Job: a soft foot under the rear left corner of a small indoor quadcopter's guard. Turned half round, the same piece serves the front right.

The guard is a 2 mm plate falling outward, to the left, at 28 degrees. Datum: the point on its upper face 11.0 mm above the floor contact. In that face, u runs toward the tail and v down the slope, in mm:

- Outer edge: from (-40, -3.5) to a corner at (1.6, 3.3), radius 3, then to (13.3, -19.9).
- Inner edge: from (-37.9, -5.7) to a corner at (0.2, 0.5), radius 1.5, then to (10.8, -20.7).

Requirements:
- Touch the floor straight below the datum.
- Go on and off by hand, without tools or glue, and stay on in flight.
- Take 5 N in a hard landing, and cushion it.
- 1,000 a year.

To go on by hand and then stay, the foot has to stretch over the corner and close behind it. TPU of 95 Shore A does that and also cushions the landing. At 1,000 a year I mould it.

The body is a shoe round the corner, with 1.05 mm of wall above the plate and 1.65 mm below. Its slot is 1.9 mm high for the 2 mm plate, so it grips. At the mouth, a barb on each lip stands 0.45 mm further in and hooks behind the inner edge. Ramps on the barbs help them over the plate.

A fin 2 mm thick reaches down to the floor. It narrows from 3.8 mm at the root to 1.4 mm just above the rounded tip, where 5 N gives 5 / (2 x 1.4) = 1.8 MPa, little for this material.

The model, in OpenSCAD:

```openscad
// Foot B. Rear left and front right.
//
// The origin is the floor contact, 11.0 mm straight below the brief's datum. In the rear left place x points to the tail, y to the right and z up.

$fn = 96;
EPS = 0.001;

GUARD_T = 2;
GUARD_SLOPE = 28;
GUARD_Y = 12.4;
GUARD_Z = 34;
GUARD_HALF = 53.3;
GUARD_RAIL = 2.5;
RIB_W = 4.2;
KNEE_S = 29;
CORNER_X = 41.6;
CORNER_S = 52.2;
VEE_S = 45.4;
WINDOW_KNEE_S = 28.2;
WINDOW_CORNER_X = 40.2;
WINDOW_CORNER_S = 49.4;
WINDOW_VEE_S = 43.2;
COS = cos(GUARD_SLOPE);
TAN = tan(GUARD_SLOPE);
FOOT_X = 40;
FOOT_Y = 55.6;
FOOT_WALL = 1;
FOOT_SOLE = 1.6;
FOOT_GRIP = 0.05;
FOOT_BARB = 0.5;
BARB_LAND = 0.4;
BARB_RAMP = 35;
CORNER_OUT = [[0, VEE_S], [CORNER_X, CORNER_S, 3], [GUARD_HALF, KNEE_S]];
CORNER_IN = [[GUARD_HALF - GUARD_RAIL, WINDOW_KNEE_S], [WINDOW_CORNER_X, WINDOW_CORNER_S, 1.5], [RIB_W / 2, WINDOW_VEE_S]];
FOOT_EDGE = [[35.7, 47.6, 0.3], [35.7, 52.4, 0.6], [42.2, 53.6, 3.5], [44.9, 48.3, 0.6], [40.7, 46.2, 0.3], [39.6, 48.2, 1]];
FIN_T = 2;
FIN_ROOT = 3.8;
FIN_TIP = 1.3;
FIN_BEND_R = 6;
FIN_TIP_R = 0.4;

// Height of a guard's upper face above the floor, y from the craft's midline.
function guard_top(y) = GUARD_Z - (y - GUARD_Y) * TAN;

function xy(c) = [c[0], c[1]];

// The arc of radius r that rounds corner b between its neighbours a and c.
function arc(a, b, c, r) =
    let (
        u = (a - b) / norm(a - b),
        v = (c - b) / norm(c - b),
        half = acos(u * v) / 2,
        centre = b + (u + v) / norm(u + v) * r / sin(half),
        start = b + u * r / tan(half) - centre,
        from = atan2(start[1], start[0]),
        sweep = (cross(u, v) < 0 ? 1 : -1) * (180 - 2 * half),
        steps = max(2, ceil($fn * abs(sweep) / 360))
    )
    [for (i = [0 : steps]) centre + r * [cos(from + sweep * i / steps), sin(from + sweep * i / steps)]];

// A flat face through corners [x, y] or [x, y, radius].
module outline(corners) {
    n = len(corners);
    polygon([
        for (i = [0 : n - 1])
            let (c = corners[i])
            each len(c) > 2
                ? arc(xy(corners[(i + n - 1) % n]), xy(c), xy(corners[(i + 1) % n]), c[2])
                : [c]
    ]);
}

// The guard's upper face, seen from the tip of foot A.
module foot_slope() {
    translate([-FOOT_X, GUARD_Y - FOOT_Y, GUARD_Z])
        rotate([-GUARD_SLOPE, 0, 0])
            children();
}

module window() {
    outline(concat(CORNER_IN, [[RIB_W / 2, WINDOW_KNEE_S]]));
}

module fin() {
    root_z = guard_top(FOOT_Y) - (GUARD_T + FOOT_SOLE / 2) / COS;
    rotate([90, 0, 90])
        linear_extrude(FIN_T, center = true)
            outline([
                [-FIN_ROOT / 2, root_z + FIN_ROOT / 2 * TAN],
                [FIN_ROOT / 2, root_z - FIN_ROOT / 2 * TAN],
                [FIN_TIP, root_z / 2, FIN_BEND_R],
                [FIN_TIP / 2, 0, FIN_TIP_R],
                [-FIN_TIP / 2, 0, FIN_TIP_R]
            ]);
}

module lead_in() {
    ramp = (FOOT_BARB - FOOT_GRIP) / tan(BARB_RAMP);
    hull() {
        translate([0, 0, -FOOT_BARB - EPS])
            linear_extrude(EPS)
                offset(delta = -BARB_LAND) window();
        translate([0, 0, -FOOT_GRIP - EPS])
            linear_extrude(EPS)
                offset(delta = -BARB_LAND - ramp) window();
    }
}

// Rear right and front left: a soft shoe that snaps over the guard's corner, on a fin.
module foot_a() {
    difference() {
        union() {
            foot_slope()
                translate([0, 0, -GUARD_T - FOOT_SOLE])
                    linear_extrude(FOOT_WALL + GUARD_T + FOOT_SOLE)
                        outline(FOOT_EDGE);
            fin();
        }
        foot_slope() {
            // the rails' room, a little thinner than they are
            translate([0, 0, FOOT_GRIP - GUARD_T])
                linear_extrude(GUARD_T - 2 * FOOT_GRIP)
                    outline(concat(CORNER_OUT, CORNER_IN));
            // the mouth, between the barbs of both lips
            translate([0, 0, FOOT_BARB - GUARD_T])
                linear_extrude(GUARD_T - 2 * FOOT_BARB)
                    offset(r = BARB_LAND) window();
            // the barbs' lead-ins
            lead_in();
            translate([0, 0, -GUARD_T])
                mirror([0, 0, 1])
                    lead_in();
        }
    }
}

mirror([0, 1, 0]) foot_a();
```
